Thumb and finger turn a height dial on a robotic mower by this piece, often with wet or gloved hands, and must get 1.5 N m into it. It stands on the dial's flat top, which is 63.5 mm across and serves as datum; two 2.9 mm thread-forming screws come up through that face, 12.5 mm either side of the centre, and stand 7.4 mm proud of it. It lives in sun and rain; 30,000 a year.

Length decides how hard the owner must press. A bar of 58 mm nearly spans the dial and needs 1.5 / 0.058 = 26 N at each end. It is 12.4 mm wide and 14 mm high, enough to hold with a glove, and its upper edges are rounded by 1 mm.

I mould it in ASA, which weathers well. A solid bar would sink and cool slowly, so it is hollow from below, with sides of 1.9 mm and a top of 2 mm. Two 6.8 mm bosses take the screws in 2.4 mm pilots, 11 mm deep, so the screws never reach the bottom. The torque loads each screw sideways with 1.5 / 0.025 = 60 N, and a cross rib at each boss carries this into the side walls.

The model, in FreeCAD:

```python
"""Dial grip."""

import math
import FreeCAD as App
import Part
from FreeCAD import Vector

GRIP_W, GRIP_L, GRIP_H = 12.4, 58, 14
SMALL_PILOT = 2.3
LEAST = 0.55
GRIP_SCREW_R = 12.5


def tan(degrees):
    return math.tan(math.radians(degrees))


def rounded(w, l, r, z, at=(0, 0)):
    """A rounded rectangle."""
    x0, x1 = at[0] - w / 2, at[0] + w / 2
    y0, y1 = at[1] - l / 2, at[1] + l / 2
    if not r:
        return Part.makePolygon([Vector(x0, y0, z), Vector(x1, y0, z), Vector(x1, y1, z), Vector(x0, y1, z), Vector(x0, y0, z)])
    up = Vector(0, 0, 1)
    return Part.Wire([
        Part.makeLine(Vector(x0 + r, y0, z), Vector(x1 - r, y0, z)),
        Part.makeCircle(r, Vector(x1 - r, y0 + r, z), up, 270, 360),
        Part.makeLine(Vector(x1, y0 + r, z), Vector(x1, y1 - r, z)),
        Part.makeCircle(r, Vector(x1 - r, y1 - r, z), up, 0, 90),
        Part.makeLine(Vector(x1 - r, y1, z), Vector(x0 + r, y1, z)),
        Part.makeCircle(r, Vector(x0 + r, y1 - r, z), up, 90, 180),
        Part.makeLine(Vector(x0, y1 - r, z), Vector(x0, y0 + r, z)),
        Part.makeCircle(r, Vector(x0 + r, y0 + r, z), up, 180, 270),
    ])


def block(w, l, r, z0, z1, at=(0, 0), draft=1.0):
    """A block of w x l with corners r at z0, which narrows by its draft toward z1."""
    inset = abs(z1 - z0) * tan(draft)
    start = rounded(w, l, r, z0, at)
    end = rounded(w - 2 * inset, l - 2 * inset, r - inset if r else 0, z1, at)
    return Part.makeLoft([start, end], True, True)


def peg(d, z0, z1, at=(0, 0), draft=1.0):
    """A round boss or core pin of diameter d at z0, which narrows by its draft toward z1."""
    high = abs(z1 - z0)
    return Part.makeCone(d / 2, d / 2 - high * tan(draft), high, Vector(*at, z0), Vector(0, 0, z1 - z0))


def pegs(d, z0, z1, places, draft=1.0):
    return [peg(d, z0, z1, at, draft) for at in places]


GRIP_PLACES = [(0, way * GRIP_SCREW_R) for way in (1, -1)]

grip = block(GRIP_W, GRIP_L, 2, 0, GRIP_H)
top_edges = [e for e in grip.Edges if all(v.Z > GRIP_H - 0.01 for v in e.Vertexes)]
grip = grip.makeFillet(1, top_edges)
grip = grip.cut(block(GRIP_W - 3.8, GRIP_L - 3.8, 1, 0, GRIP_H - 2))
ribs = [block(10, 1.4, 0, GRIP_H - 1, 2, at, draft=0.6) for at in GRIP_PLACES]
grip = grip.multiFuse(pegs(6.8, GRIP_H - 1, 0, GRIP_PLACES) + ribs).removeSplitter()
for pilot in pegs(SMALL_PILOT + 0.1, 0, GRIP_H - 3, GRIP_PLACES, LEAST):
    grip = grip.cut(pilot)

result = grip
Part.show(result)
```
